Over the shoulder of a welding arm, a 12 mm steel plate carries cables and hoses 90 mm above the arm's top plate. Two M10 x 120 screws, 40 mm apart, clamp it down, and a spacer is wanted for each of them. The cables weigh about 150 N and may hang 170 mm to one side of the line through the screws, so the pair must resist tipping. Eighty spacers a year, for an indoor workshop.

Only the 90 mm length has to be true; the rest is a matter of footing. The spacer is therefore sawn from S235 tube of 30 mm with an 8 mm wall, deburred, and used as cut.

The two screws stand in one line, so sideways tipping is resisted only by the width of each foot. The cables give 150 N x 170 mm = 25.5 N m, or 12.8 N m for each spacer. Over a 15 mm radius, a clamping force of 850 N only just stops the spacer from tipping over its rim. The whole foot stays closed while the resultant lies within (15² + 7²) / (4 x 15) = 4.6 mm of the middle. That takes 2.8 kN, and an M10 screw gives many times that.

The wall's area is 553 mm², so even 50 kN of clamping stresses it with only 90 MPa. The 14 mm bore passes the M10 screw with 2 mm to spare all round. Both spacers are cut to one stop, so that the plate sits level.

The model, in CadQuery:

```python
"""Long spacer."""

import cadquery as cq

REST_HIGH = 90
SPACER_D = 30
SPACER_WALL = 8

outer = SPACER_D
bore = SPACER_D - 2 * SPACER_WALL
length = REST_HIGH

result = cq.Workplane("XY").circle(outer / 2).circle(bore / 2).extrude(length)
```
